The third wheel of a servo's gear train carries 0.45 N m at stall, at up to 375 rpm unloaded, and it reverses constantly. 20,000 are needed a year.

It sits on the upper end of a steel pinion, where that pinion's 10 teeth (module 0.5, profile shift +0.4, roots at 4.15 mm) are turned down to 5.3 mm stubs, 2.1 mm long. Take the shoulder under these stubs as height zero.

A case-hardened pinion drives it from 9.0 mm away: 13 teeth, module 0.3, 20 degrees, shift +0.4, toothed from -0.65 to 2.05 mm.

On the other side, 10.75 mm away, stands the output shaft with a 6.5 mm collar. The output wheel turns below, with its top at -0.45 mm. A fixed bush hangs over the axis at 2.25 mm. All runs in grease.

The tooth force decides the material: 0.45 N m / 7.05 mm = 64 N on module 0.3. Over a 2 mm face this is 64 / (2 x 0.3) = 107 MPa before the form factor, and an estimated 330 MPa at the root. Brass would be at its limit, and its flanks would wear against a hardened pinion. So the wheel is 16MnCr5, hobbed soft and then case hardened.

The centres ask for 60 teeth in the pair, which gives 47 here, with a shift of -0.4. The tips are 14.46 mm across and pass the output shaft's collar by 0.27 mm.

The face of 2 mm uses nearly all of the stubs' length and stays under the bush. The broached hole follows the stub teeth, which carry the torque. It is only 0.025 mm tight over their tips, as steel on steel needs no more to stay centred, and a tighter ring would squeeze the pinion's bore.

The model, in CadQuery:

```python
"""Third wheel."""

from math import acos, cos, pi, radians, sin, tan
import cadquery as cq


class Teeth:
    def __init__(self, module, count, shift, backlash):
        self.module = module
        self.count = count
        self.shift = shift
        self.backlash = backlash  # comes off each tooth

    @property
    def tip_d(self):
        return self.module * (self.count + 2 + 2 * self.shift)

    @property
    def root_d(self):
        return self.module * (self.count - 2.5 + 2 * self.shift)


WHEEL_3 = Teeth(0.3, 47, -0.4, 0.022)
PINION_3 = Teeth(0.5, 10, 0.4, 0.02)
PRESSURE_ANGLE = 20
STUB_3_D = 5.3
STEEL_PRESS = 0.025
PRESS = 0.05
ROOT_PLAY = 0.04  # over the roots of the stubs
WHEEL_3_T = 2


def tooth_outline(teeth, tip_d=None, root_d=None):
    """Involute teeth, radial under the base circle; the first one lies on +X."""
    m, angle = teeth.module, radians(PRESSURE_ANGLE)
    tip, root = (tip_d or teeth.tip_d) / 2, (root_d or teeth.root_d) / 2
    base = m * teeth.count / 2 * cos(angle)
    thickness = m * (pi / 2 + 2 * teeth.shift * tan(angle)) - teeth.backlash
    foot = base if base > root + m / 10 else root
    knee = foot + (tip - foot) / 3
    spans = [(foot, knee), (knee, tip)] if teeth.count < 17 else [(foot, tip)]

    def flank(r, middle, side):
        pressure = acos(min(base / r, 1))
        turn = middle + side * (thickness / (m * teeth.count) + tan(angle) - angle - tan(pressure) + pressure)
        return r * cos(turn), r * sin(turn)

    pitch = 2 * pi / teeth.count
    outline = cq.Workplane("XY").moveTo(*flank(root, 0, -1))
    for k in range(teeth.count):
        a = k * pitch
        if foot > root:
            outline = outline.lineTo(*flank(foot, a, -1))
        for low, high in spans:
            outline = outline.threePointArc(flank((low + high) / 2, a, -1), flank(high, a, -1))
        outline = outline.threePointArc(flank(tip, a, 0), flank(tip, a, 1))
        for low, high in reversed(spans):
            outline = outline.threePointArc(flank((low + high) / 2, a, 1), flank(low, a, 1))
        if foot > root:
            outline = outline.lineTo(*flank(root, a, 1))
        outline = outline.threePointArc(flank(root, a + pitch / 2, 0), flank(root, a + pitch, -1))
    return outline.close()


def stub_hole(pinion, stub_d, press=PRESS):
    """A wheel's toothed hole: tight on the tips of the pinion's stub teeth, and close on their flanks."""
    teeth = Teeth(pinion.module, pinion.count, pinion.shift, pinion.backlash - 0.01)
    return tooth_outline(teeth, stub_d - press, pinion.root_d + ROOT_PLAY)


wheel = (
    tooth_outline(WHEEL_3)
    .extrude(WHEEL_3_T)
    .cut(stub_hole(PINION_3, STUB_3_D, STEEL_PRESS).extrude(WHEEL_3_T))
)

result = wheel
```
